Inside a robot's shoulder joint, a motor drive board must shed its heat into the motor's aluminium end cover. This part bridges the 39.3 mm from that cover to a 4.76 mm spreader plate under the board, at no more than 1.2 K per watt from end to end. Two M5 x 50 screws hold the spreader down through the part. They lie 61.5 mm from the joint's axis and 9 mm to each side, and the cover has 8 mm of thread.

A round sensor board of 56 mm radius lies between the two levels. A screw head on the cover begins 18.4 mm to one side of the part's centre line. The joint is closed and dry. Each robot has two such joints, so 300 are needed a year.

Conductivity and two flat ends are all that count, so I saw it from 6061 flat bar, 31.75 x 9.525 mm, and drill two holes in a jig. It needs no finish.

Less its two 5.5 mm holes, the section is 255 mm². At about 167 W/m K, 39.3 mm of it has a resistance of 0.0393 / (167 × 0.000255) = 0.92 K per watt, inside the limit.

The bar stands flat to the sensor board, with its inner face 56.7 mm from the axis and 0.7 mm clear of the board's edge. A 12.7 mm bar on the same screw line would touch it. Sideways it ends 2.5 mm before the screw head.

The long screws clamp spreader, post and cover in one stack, so both joints are pressed together. They pass 44.1 mm and have 5.9 mm left in the cover's thread.

The model, in build123d:

```python
"""Heat post."""

from dataclasses import dataclass
from build123d import *

JOINT_GAP = 1
PILOT = 2


@dataclass(frozen=True)
class Size:
    """One size of joint. z runs from the housing's mouth to its cap, x along its branch."""

    name: str
    r: float
    wall: float
    top: float
    seam: tuple  # height of the cap's edge at the branch, in the middle and at the back
    facet: float
    blend: float
    branch_r: float
    branch_z: float
    branch_l: float
    socket_r: float  # all sizes from here on are inside the housing
    spigot_l: float
    spigot_wall: float
    rim_screws: tuple  # thread, length, count
    seal_r: float
    flange_t: float
    gear: int
    ratio: int
    gear_r: float
    spline: tuple  # bore radius, outer radius, width
    race: tuple  # radius, width
    brim_t: float
    gear_screws: tuple  # thread, length, count, circle radius
    output_screws: tuple
    casing_r: float
    casing_t: float
    ledge_t: float
    notch: tuple  # in the ledge, for the motor's leads: width, and the radius that its round end is centred on
    stator: tuple  # radius, bore radius, stack, end winding
    bearing: tuple  # name, bore radius, outer radius
    clip: tuple  # DIN 9925 snap ring: the groove's radius and width, the ring's section
    nose_seat: float  # radius of the seal between rotor shaft and output flange
    shaft_bore: float
    tube: tuple  # diameters: outside and bore as sold, both ends, journal
    brake: tuple  # radius, height, screw circle radius, screw length
    posts: tuple  # circle radius, lower and upper length
    cap_screws: tuple  # thread, length, circle radius, boss radius
    cable: float
    phase_pitch: float  # of the motor's terminals on the drive board

    bore = property(lambda s: s.r - s.wall)
    spline_z = property(lambda s: s.flange_t - JOINT_GAP)
    recess_z = property(lambda s: s.spline_z - NOSE_SEAL_W)
    race_z = property(lambda s: s.spline_z + s.spline[2])
    brim_z = property(lambda s: s.race_z + s.race[1])
    casing_z = property(lambda s: s.brim_z + s.brim_t)
    skirt_z = property(lambda s: s.brim_z - PILOT)
    skirt_r = property(lambda s: min(s.gear_r + 2.5, s.bore - 0.4))
    ledge_z = property(lambda s: s.casing_z + s.casing_t)
    web_z = property(lambda s: s.casing_z + 8)
    spring_z = property(lambda s: s.casing_z + 0.5 - SPRING_GAP)
    seal_z = property(lambda s: s.spring_z - 2)
    stack_z = property(lambda s: s.web_z + 2 + s.stator[3])
    bell_z = property(lambda s: s.stack_z + s.stator[2] + s.stator[3] + 4)
    brake_z = property(lambda s: s.bell_z + 8)
    hub_z = property(lambda s: s.brake_z + 0.3 * s.brake[1])
    reader_z = property(lambda s: s.brake_z + s.posts[1])
    ring_z = property(lambda s: s.reader_z - 8.5)
    board_z = property(lambda s: s.reader_z + BOARD_T + s.posts[2])
    plug_r = property(lambda s: 0.9 * s.posts[0] - 1)
    board_r = property(lambda s: s.posts[0] + 5)
    bell_circle = property(lambda s: (s.casing_r + s.stator[0]) / 2)
    o_ring = property(lambda s: round(s.spline[0] + s.output_screws[3] - CLEAR[s.output_screws[0]] / 2 - CORD))
    rim_o_ring = property(lambda s: round(s.race[0] + s.gear_screws[3] - CLEAR[s.gear_screws[0]] / 2 - CORD))


BOARD_T = 1.6
SPRING_GAP = 2
NOSE_SEAL_W = 4
CORD = 1
LARGE = Size("Shoulder", 94, 6, 228, (188, 178, 136), 14, 5, 86, 88, 118, 79, 18, 10, (6, 16, 12), 84, 8, 40, 160, 85, (51, 66, 24), (70, 30), 4, (6, 55, 12, 79), (6, 45, 16, 61),
             66, 8, 10, (19.05, 73.5), (57.5, 37.5, 32, 7), ("6808", 20, 26), (19.25, 1.6, 2.3, 1.5), 24, 16, (28.575, 23.812, 27, 28), (45, 22, 40, 30), (51, 35, 12), (4, 12, 84, 6), 7, 17)
HEAT_POST_W, HEAT_POST_T, HEAT_POST_Y, HEAT_SCREW_X, SPREADER_T = 31.75, 9.525, 61.5, 9, 4.76  # the heat's way from a shoulder board's bridge to its end bell
GAP_PAD_ROOM = 4.5
UP, DOWN = (Align.CENTER, Align.CENTER, Align.MIN), (Align.CENTER, Align.CENTER, Align.MAX)
CLEAR = {3: 3.4, 4: 4.5, 5: 5.5, 6: 6.6, 8: 9, 10: 11, 12: 13.5}


def spots(points, z=0, turn=Rot()):
    return [Pos(x, y, z) * turn for x, y in points]


def blocks(places, w, l, h, mode=Mode.ADD):
    with Locations(*places):
        Box(w, l, h, align=UP, mode=mode)


def drill(places, d, depth):
    with Locations(*places):
        Cylinder(d / 2, depth, align=DOWN, mode=Mode.SUBTRACT)


def heat_screws(z):
    return spots([(x, HEAT_POST_Y) for x in (-HEAT_SCREW_X, HEAT_SCREW_X)], z)


HEAT_POST_H = LARGE.board_z - GAP_PAD_ROOM - SPREADER_T - LARGE.brake_z

with BuildPart() as part:
    blocks([Pos(0, HEAT_POST_Y, 0)], HEAT_POST_W, HEAT_POST_T, HEAT_POST_H)
    drill(heat_screws(HEAT_POST_H), CLEAR[5], HEAT_POST_H)

result = part.part
```
